When a toggle clamp locks with no workpiece in it, something must take up the play and preload the linkage: this pin, on which the crank's hardened back, 8 mm wide, wedges with an estimated 3 kN. It crosses two housing halves, each 15 mm thick from their joint, through 10 mm holes that widen to 13 mm within 7.6 mm of the joint; at dead centre the crank's back lies nominally 5.9 mm from the holes' axis, centred on the joint. A fitter must be able to adjust the contact by a tenth or two from the far side and fix it there; 2,400 a year.

I make the adjustment by turning the pin. Its 12 mm collar is 0.2 mm eccentric to the 9.97 mm journals, so at mid-throw it bites 0.1 mm into the crank's path, and turning moves the contact up to 0.2 mm either way. At full throw the collar still clears the 13 mm room.

The collar is 15 mm long in 15.2 mm of room. An M8 stud on the far end takes a 1.6 mm washer, which bridges the 10 mm hole and brings the nut out to the full thread, and a thin nut that draws the collar against the far half, which fixes the setting. A 1.5 mm slot in the stud's end turns the pin. The journal stops 1 mm inside the far face, so the nut pulls on the collar and not on the journal's step.

Line contact under 3 kN gives about 1,500 MPa, so the pin is 42CrMo4 with its middle induction-hardened. It is turned, and the collar gets its throw in grinding.

The part in OpenSCAD (millimetres):

```openscad
// Stop pin. z = 0 lies in the joint; the plain end shows on the near side, the threaded one takes the nut.

$fn = 96;
eps = 0.01;

M8 = 8;
LEAD_IN = 0.4;                        // chamfer at the journals' ends
LOBE = 15;
LINK_DEPTH = 7.6;
PIN_PLAY = 0.03;
SIDE_PLAY = 0.1;
STOP_D = 10;
STOP_COLLAR_D = 12;
STOP_THROW = 0.2;
STOP_COLLAR = [2 * SIDE_PLAY - LINK_DEPTH, LINK_DEPTH];     // from, to; the nut draws it against the far half
STOP_STUD = [14, 22.5];               // M8 end on the far side
STOP_RELIEF = [6.2, 2.5];             // diameter, width
STOP_SLOT = [1.5, 1.6];               // width, depth
TIE_CHAMFER = 0.8;

r = (STOP_D - PIN_PLAY) / 2;
stud = M8 / 2;
start = STOP_STUD[0];
end = STOP_STUD[1];

// Journals and stud, with the thread relief at the shoulder.
module shaft() {
    relief_r = STOP_RELIEF[0] / 2;
    relief_end = start + STOP_RELIEF[1];
    rotate_extrude()
        polygon([
            [0, -LOBE],
            [r - LEAD_IN, -LOBE],
            [r, LEAD_IN - LOBE],
            [r, start - LEAD_IN],
            [r - LEAD_IN, start],
            [relief_r, start],
            [relief_r, relief_end],
            [stud, relief_end],
            [stud, end - TIE_CHAMFER],
            [stud - TIE_CHAMFER, end],
            [0, end]
        ]);
}

// Eccentric collar.
module collar() {
    translate([STOP_THROW, 0, STOP_COLLAR[0]])
        cylinder(d = STOP_COLLAR_D, h = STOP_COLLAR[1] - STOP_COLLAR[0]);
}

// Screwdriver slot in the stud's end.
module slot() {
    width = STOP_SLOT[0];
    depth = STOP_SLOT[1];
    translate([-STOP_D, -width / 2, end - depth])
        cube([2 * STOP_D, width, depth + eps]);
}

difference() {
    union() {
        shaft();
        collar();
    }
    slot();
}
```
